The roll drive of a robot has two belt stages, and this shaft joins them. It stands upright; datum is its lower end.

- z 0 to 18: aluminium pinion, bore Ø8, pressed on for good. Its belt pulls up to 400 N at z = 9.
- z 19 to 27 and 46 to 54: two 6001 bearings (12 × 28 × 8), with a sleeve between their inner rings. They go on from above.
- z 55 to 68: hub of the large pulley, bore Ø12, slid on last and removable. It has a keyway for a 4 × 4 × 10 parallel key and set screws.

The torque is 3.1 N m at peak, reversing, and the speed up to 1,600 rpm. The shaft must not end above the hub. It runs dry indoors. Make it for 4,000 a year.

The overhung pinion settles the material. At its upper end, z = 18, the belt bends the 8 mm seat by 400 N × 9 mm = 3.6 N m: 72 MPa, with 31 MPa of shear from the torque, together about 90 MPa. C45 carries that with room for the notch of the step.

Everything is round, so it is turned in one piece 68 mm long. A collar of Ø15, only 1 mm long, separates pinion and lower bearing and takes the push when either is pressed on.

The pinion's seat is knurled to 8.03 mm, since a smooth press fit in a thin aluminium pinion could creep when the torque reverses. The bearing seat is 12.006 mm, a light press. Just below the upper bearing's top face it drops to 11.98 mm, so that the bearings slide over the upper end and the pulley comes off by hand.

The keyseat is milled 2.5 mm deep from z = 56 to 66.

CAD program (CadQuery, mm):

```python
"""Intermediate shaft."""

import cadquery as cq

UP = (0, 0, 1)
LEAD_IN = 0.4
BEARING_BORE = 12


class Belt:
    """An endless belt on two pulleys; low is the height of its lower edge."""

    def __init__(self, width, low):
        self.width = width
        self.low = low


MOTOR_BELT = Belt(9, 284.5)
ROLL_BELT = Belt(15, 238.5)
RIM_T = 1
KEY = 4
KEY_LENGTH = 10
KEY_SEAT = 2.5
HOLDER_Z = 256
HOLDER_T = 35

FIT = 0.02  # play in the large pulley's bore, on the diameter


def pulley_z(belt):
    return belt.low - 0.5 - RIM_T


def pulley_length(belt):
    return belt.width + 1 + 2 * RIM_T


ROLL_TOP, IDLER_TOP = pulley_length(ROLL_BELT), pulley_length(MOTOR_BELT)
IDLER_HUB = 10
IDLER_END = IDLER_TOP + IDLER_HUB
PINION_Z, PINION_LENGTH, PINION_BORE, PINION_SHOULDER = pulley_z(ROLL_BELT), ROLL_TOP, 8, 15
PINION_SEAT, BEARING_SEAT = PINION_BORE + 0.03, BEARING_BORE + 0.006  # the first is knurled, and holds 10 N m against a peak of 3.1; the second is k5
IDLER_LENGTH = pulley_z(MOTOR_BELT) + IDLER_END - PINION_Z
JOURNAL_START, JOURNAL_END = HOLDER_Z - PINION_Z, HOLDER_Z + HOLDER_T - PINION_Z - 0.4
IDLER_SHAFT = [
    (0, 0),
    (PINION_SEAT / 2, 0),
    (PINION_SEAT / 2, PINION_LENGTH),
    (PINION_SHOULDER / 2, PINION_LENGTH),
    (PINION_SHOULDER / 2, JOURNAL_START),
    (BEARING_SEAT / 2, JOURNAL_START),
    (BEARING_SEAT / 2, JOURNAL_END),
    ((BEARING_BORE - FIT) / 2, JOURNAL_END + 0.3),
    ((BEARING_BORE - FIT) / 2, IDLER_LENGTH),
    (0, IDLER_LENGTH),
]
KEY_PLANE = cq.Plane(
    origin=(BEARING_BORE / 2 - KEY_SEAT, 0, IDLER_LENGTH - 2 - KEY_LENGTH / 2),
    xDir=UP,
    normal=(1, 0, 0),
)

key = cq.Workplane(KEY_PLANE).slot2D(KEY_LENGTH, KEY).extrude(KEY)

result = (
    cq.Workplane("XZ")
    .polyline(IDLER_SHAFT)
    .close()
    .revolve(360, (0, 0, 0), (0, 1, 0))
    .faces("<Z or >Z")
    .edges()
    .chamfer(LEAD_IN)
    .cut(key)
)
```
